Four of the drone's motor pods carry a spray nozzle on a hanging rod. We need the piece between pod and rod.

Datum: the rod's axis at the pod's flat underside; x points outboard, away from the body. The pod has pilot holes for 2.9 mm screws at (12, ±13). The flat ends at x = 3; inboard of x = -3 there is only the pod's neck, whose lowest line is 2 mm above the underside, and from x = -15.4 its clamp lugs, which hang 6.3 mm below the underside. The wells of two motor screws, 7.9 mm wide at (23, ±15), and the 2 mm drain hole at (38, 0) must stay open.

The rod is a 16 mm tube with 1 mm wall. Its top edge has a notch 6 mm wide and 6 mm deep on the inboard side, and the rod must not turn, or the spray fan would point the wrong way.

Tall crop pushes the nozzle's tip, 263 mm below the pod, with up to 10 N from any side. Pesticide runs down the rod all day. Yearly need: 40,000.

A flange with a deep socket turns the sideways push into a small pull on two screws. The push makes 10 N x 263 mm = 2.6 N m.

A push along y tips the flange about its side, 32 mm from the far screw, and pulls on it with about 2,600 / 32 = 81 N; a slanting push gives up to about 90 N. For a push inboard, a heel 1.9 mm high reaches up to the pod's neck, so the inboard end has something to bear on as well.

The flange is 3 mm thick and 44 x 38 mm. The socket reaches 28 mm below the pod, with a rib along its outboard side. A key inside enters the rod's notch and sets its direction; glue holds the rod. The rod stands on two small lands, clear of the rounded corner at the socket's end.

PA6-GF30 stands the spray, and all of it draws in a two-part mould.

The model, in CadQuery:

```python
"""Rod holder."""

import math
import cadquery as cq

SEAT_PLAY = 0.1
SEAT_DRAFT = 0.55
CORNER_R = 1  # inside corners of the mouldings
POD_LOW = -17
NECK_D = 30
ROD_D = 16
ROD_IN = 38
HOLDER_T = 3
ROD_KEY = 6
HOLDER_SCREWS, HOLDER_TAIL, HOLDER_HEEL = [(-26, 13), (-26, -13)], 12, -POD_LOW - NECK_D / 2 - SEAT_PLAY
Z = cq.Vector(0, 0, 1)
SIDES = (1, -1)


def tan(angle):
    return math.tan(math.radians(angle))


def box(x0, x1, y0, y1):
    return [(x0, y0), (x1, y0), (x1, y1), (x0, y1)]


def halved(half):
    """An outline from its half above the x axis."""
    return half + [(x, -y) for x, y in half[::-1] if y]


def inset(points, by):
    """An anticlockwise outline with every side moved inward."""
    corners = [cq.Vector(*p) for p in points]
    normals = [Z.cross(b - a).normalized() for a, b in zip(corners, corners[1:] + corners[:1])]
    return [
        (p + (m + n) * (by / (1 + m.dot(n)))).toTuple()[:2]
        for p, m, n in zip(corners, normals[-1:] + normals, normals)
    ]


def sketch(points, z, r=0):
    outline = cq.Sketch().polygon(points + points[:1])
    if r:
        outline = outline.vertices().fillet(r)
    return outline.moved(cq.Location((0, 0, z)))


def pad(points, z0, z1, r=0, draft=0):
    """An outline extruded from z0 to z1, narrowing by its draft."""
    end = inset(points, abs(z1 - z0) * tan(draft))
    return cq.Workplane().placeSketch(sketch(points, z0, r), sketch(end, z1, r)).loft(ruled=True)


def turned(profile, z=0):
    """A (radius, depth) profile revolved about the z axis, downward from z."""
    plane = cq.Plane(origin=(0, 0, z), xDir=(-1, 0, 0), normal=(0, -1, 0))
    return cq.Workplane(plane).polyline(profile).close().revolve(360, (0, 0, 0), (0, 1, 0))


def boss(d, length, draft=0):
    return turned([(0, 0), (d / 2, 0), (d / 2 - length * tan(draft), length), (0, length)])


def seat(floor, d, length, draft=SEAT_DRAFT):
    """A moulded seat for a tube, from its floor out to a lead-in at its mouth."""
    r = (d + SEAT_PLAY) / 2
    mouth = r + length * tan(draft)
    return turned([(0, 0), (r, 0), (mouth, length - 0.4), (mouth + 0.4, length), (0, length)], floor)


screws, floor = [(x + ROD_IN, y) for x, y in HOLDER_SCREWS], CORNER_R - HOLDER_T

rib = (
    cq.Workplane()
    .placeSketch(*[sketch(box(9, x, -w, w), z) for x, w, z in ((30, 1.4, -HOLDER_T), (10, 1, -16))])
    .loft()
)
holder = (
    pad(halved([(32, 5), (17, 10), (17, 19), (4, 19), (-HOLDER_TAIL, 7)]), 0, -HOLDER_T, 4, 2)
    .union(pad(box(-11, -6.5, -3, 3), 0, HOLDER_HEEL, 1, 2))  # bears on the pod's neck
    .union(rib)
    .union(boss(ROD_D + 5.5, 28, 0.6))
)

# the foot of the boss and rib, where they leave the plate
underside = holder.faces("|Z").filter(lambda f: abs(f.Center().z + HOLDER_T) < 0.01).val()
holder = holder.newObject(underside.innerWires()[0].Edges()).fillet(CORNER_R)

holder = holder.cut(seat(floor, ROD_D, 28 + floor))
holder = holder.edges("%CIRCLE").filter(lambda e: abs(e.Center().z - floor) < 0.01).fillet(CORNER_R)

for s in SIDES:  # the rod stands on two lands, clear of the rounded corner
    holder = holder.union(pad(box(-1.5, 1.5, *sorted((s * 6, s * (ROD_D / 2 + 1)))), floor, -HOLDER_T, 0, 1))
holder = holder.union(
    pad(box(-ROD_D / 2 - 1, -5.5, 0.1 - ROD_KEY / 2, ROD_KEY / 2 - 0.1), floor, -HOLDER_T - 2.5, 0, 1)
)
holder = holder.cut(
    cq.Workplane(origin=(0, 0, -HOLDER_T)).pushPoints(screws).circle(3.2 / 2).extrude(HOLDER_T)
)

result = holder
```
